Seen from 1 m behind and 0.4 m above, this rotating scale of a liquid-filled boat compass shows the heading on its near side, with marks at most 5 degrees apart. Heights count from its bearing point: it holds a steel pin, 1.5 mm across and 11 mm long, point down, and a 0.5 mm plate whose lower face is 2.7 mm below the point, with holes of 1.4 mm (north) and 1.8 mm (south) 6.8 mm from the axis; a post 5.4 mm wide rises to 1.4 mm above the point. The dome inside is a ball of 25.5 mm radius centred 9 mm below the point, with a pin 1.8 mm across ending 13.65 mm above it that must limit lift to 0.75 mm at any tilt; the card must tilt 25 degrees freely, and 30,000 are needed a year.

A flat scale would be foreshortened to 0.37 from that seat, so the marks go on a conical skirt that faces 37 degrees upward, nearly square to the eye. It is 40 mm across: at 44 mm its edge would touch the dome at about 18 degrees of tilt. Thirty-six lines and thirty-six dots give a mark every 5 degrees, 1.6 mm apart, with every third line bolder. By themselves the twelve bold lines would look alike, and the heading could not be read, so figures 5 mm tall (N, 3, 6, E and so on, clockwise from above) are engraved above them, with N on the south side, which faces the helmsman when the boat heads north. The digits are 2.6 mm wide, so that two take 6 mm of the 8.2 mm from one bold line to the next at that height. Cut flat, such a pair would lose 0.23 mm of its depth at the ends, where the cone falls away, so each stroke is sunk square to the cone by itself; the gaps of about 0.2 mm between strokes hardly show from 1 m.

The card is moulded in PA6 with a 0.8 mm wall, to stay light on its point. The marks and figures are 0.35 mm deep with sloping flanks; only their upper edges still hook under, by 0.1 mm, and the nylon gives that much as it is stripped off, so the tool needs no slides. The crown is a sphere of 13.1 mm radius about the point, cut flat 0.1 mm below its top, which keeps the gap to the dome's pin between 0.55 and 0.65 mm however the card tilts.

A central hub grips the steel pin. Two legs end in studs of 1.3 and 1.7 mm, so the plate fits only one way round, and their ends are melted into heads. Two 1.5 mm holes in the top let stray bubbles out from under it.

CAD program (FreeCAD, mm):

```python
"""Card. The origin lies on its axis, 39 mm below the bearing point; north is toward +y."""

import math

import FreeCAD as App
import Part
from FreeCAD import Vector

CARD_R, CARD_RIM_Z, CARD_TOP_R, CARD_TOP_Z, CARD_WALL = 20, 36.2, 9.5, 50, 0.8
MARK_STEP, MARK_Z, MARK_DEPTH, TICK_L, TICK_W, BOLD_W, DOT_D = 10, 38.2, 0.35, 2.5, 0.8, 1, 0.9
POINT_Z, CROWN_R, HUB_Z, LEG_Y, VENT_R, VENT_D, DIMPLE_D, DIMPLE_H = 39, 13.1, 44, 6.8, 8.1, 1.5, 1.5, 0.3
PIVOT_D = 1.5
PIVOT_L = 11
PIVOT_FIT = 0.02
STAKES, STAKE_HEAD_D, STAKE_HEAD_H = ((LEG_Y, 1.3), (-LEG_Y, 1.7)), 2.5, 0.5  # place and diameter; unequal, so that north is north
CARRIER_Z = 36.3
CARRIER_T = 0.5
FIGURES = "N", "3", "6", "E", "12", "15", "S", "21", "24", "W", "30", "33"  # clockwise from above
FIGURE_UP, DIGIT_PITCH = 4.5, 3.4  # up the skirt from the lines' middles; from digit to digit

# The figures' strokes: middle (to the right, up), length and lean to the left in degrees. They stop just short of each other.
TOP, MIDDLE, FOOT = [(0, y, 2.6, 90) for y in (2.1, 0, -2.1)]
UPPER_LEFT, UPPER_RIGHT, LOWER_LEFT, LOWER_RIGHT = [(x, y, 1, 0) for y in (1.05, -1.05) for x in (-0.9, 0.9)]
STROKES = {
    "0": (TOP, (-0.9, 0, 3.1, 0), (0.9, 0, 3.1, 0), FOOT),
    "1": ((0, 0, 5, 0),),
    "2": (TOP, UPPER_RIGHT, MIDDLE, LOWER_LEFT, FOOT),
    "3": (TOP, UPPER_RIGHT, MIDDLE, LOWER_RIGHT, FOOT),
    "4": ((-0.9, 1.525, 1.95, 0), (-0.475, 0, 1.65, 90), (0.9, 0, 5, 0)),
    "5": (TOP, UPPER_LEFT, MIDDLE, LOWER_RIGHT, FOOT),
    "6": (TOP, UPPER_LEFT, MIDDLE, LOWER_LEFT, LOWER_RIGHT, FOOT),
    "N": ((-1.6, 0, 5, 0), (0, 0, 4.2, 19), (1.6, 0, 5, 0)),
    "E": (TOP, UPPER_LEFT, MIDDLE, LOWER_LEFT, FOOT),
    "S": (TOP, UPPER_LEFT, MIDDLE, LOWER_RIGHT, FOOT),
    "W": ((-2.4, 0, 5, 10), (-0.85, -0.8, 3.4, -14), (0.85, -0.8, 3.4, 14), (2.4, 0, 5, -10)),
}

UP, DOWN = Vector(0, 0, 1), Vector(0, 0, -1)


def card_body(inset):
    """The card's flat top and its skirt, a straight cone that a lamp above the dome can shine down, so far inside their outer face."""
    height = CARD_TOP_Z - inset - CARD_RIM_Z
    return Part.makeCone(CARD_R - 1.3 * inset, CARD_TOP_R - inset / 2, height, Vector(0, 0, CARD_RIM_Z))


def card_room():
    hub = Part.makeCone(1.6, 1.75, CARD_TOP_Z - HUB_Z, Vector(0, 0, HUB_Z))
    bore = Part.makeCylinder((PIVOT_D - PIVOT_FIT) / 2, POINT_Z + PIVOT_L - HUB_Z, Vector(0, 0, HUB_Z))
    return card_body(CARD_WALL).cut(hub).fuse(bore).removeSplitter()


def engraving(length, width):
    """One mark of the scale; its flanks slope, so that it strips from the mould."""
    height = MARK_DEPTH + 0.05
    top_r = width / 2
    floor_r = top_r - height * math.tan(math.radians(40))
    if length <= width:
        return Part.makeCone(floor_r, top_r, height, Vector(0, 0, -MARK_DEPTH))

    # a straight middle between two half cones
    end_y = (length - width) / 2
    end = Part.makeCone(floor_r, top_r, height, Vector(0, end_y, -MARK_DEPTH), UP, 180)
    other_end = end.rotated(Vector(0, 0, 0), UP, 180)
    section = Part.makePolygon([
        Vector(-top_r, -end_y, 0.05),
        Vector(top_r, -end_y, 0.05),
        Vector(floor_r, -end_y, -MARK_DEPTH),
        Vector(-floor_r, -end_y, -MARK_DEPTH),
        Vector(-top_r, -end_y, 0.05),
    ])
    middle = Part.Face(section).extrude(Vector(0, 2 * end_y, 0))
    return middle.multiFuse([end, other_end]).removeSplitter()


def turn_about_axis(angle):
    return App.Placement(Vector(0, 0, 0), App.Rotation(UP, angle))


staked = True

# crown, round about the point
crown = Part.makeCylinder(CROWN_R, 2, Vector(0, 0, CARD_TOP_Z)).common(
    Part.makeSphere(CROWN_R, Vector(0, 0, POINT_Z))
)
card = card_body(0).fuse(crown).cut(card_room())

# sinks the gate's stub under the dome's pin
card = card.cut(Part.makeCylinder(DIMPLE_D / 2, DIMPLE_H, Vector(0, 0, POINT_Z + CROWN_R), DOWN))

for y, d in STAKES:  # legs with heat-staked studs
    low, high = CARRIER_Z + CARRIER_T, CARD_TOP_Z - CARRIER_T
    leg = Part.makeCone(1.2, 1.35, high - low, Vector(0, y, low))
    stud_l = CARRIER_T + (0 if staked else STAKE_HEAD_H * (STAKE_HEAD_D / d) ** 2)
    stud = Part.makeCylinder(d / 2, stud_l, Vector(0, y, low), DOWN)
    card = card.fuse(leg).fuse(stud)
    if staked:
        card = card.fuse(Part.makeCylinder(STAKE_HEAD_D / 2, STAKE_HEAD_H, Vector(0, y, CARRIER_Z), DOWN))

vents = [Part.makeCylinder(VENT_D / 2, CARD_WALL, Vector(x, 0, CARD_TOP_Z), DOWN) for x in (VENT_R, -VENT_R)]
card = card.cut(Part.makeCompound(vents)).removeSplitter()

skirt_run, skirt_rise = CARD_R - CARD_TOP_R, CARD_TOP_Z - CARD_RIM_Z
mark_r = CARD_R - skirt_run * (MARK_Z - CARD_RIM_Z) / skirt_rise
mark = App.Placement(Vector(0, mark_r, MARK_Z), App.Rotation(UP, Vector(0, skirt_rise, skirt_run)))
for first, step, length, width in ((0, 3, TICK_L, BOLD_W), (1, 3, TICK_L, TICK_W), (2, 3, TICK_L, TICK_W), (0.5, 1, DOT_D, DOT_D)):
    cut = engraving(length, width)
    marks = [
        cut.transformed((turn_about_axis((first + n) * MARK_STEP) * mark).toMatrix())
        for n in range(0, 360 // MARK_STEP, step)
    ]
    card = card.cut(Part.makeCompound(marks))  # lines every 10 degrees, bolder every 30, and dots between

# figures above the bold lines, each on the side opposite its direction, since the near side is read
figure_r = mark_r - FIGURE_UP * skirt_run / (skirt_run**2 + skirt_rise**2) ** 0.5
strokes = []
for n, figure in enumerate(FIGURES):
    for place, sign in enumerate(figure):
        for x, y, length, lean in STROKES[sign]:
            across = x + (place - (len(figure) - 1) / 2) * DIGIT_PITCH
            turn = 180 - 3 * n * MARK_STEP + 57.3 * across / figure_r  # 57.3 degrees to the radian
            spot = turn_about_axis(turn) * mark * App.Placement(Vector(0, -FIGURE_UP - y, 0), App.Rotation(UP, lean))
            strokes.append(engraving(length, TICK_W).transformed(spot.toMatrix()))
card = card.cut(Part.makeCompound(strokes))

result = card.removeSplitter()
Part.show(result)
```
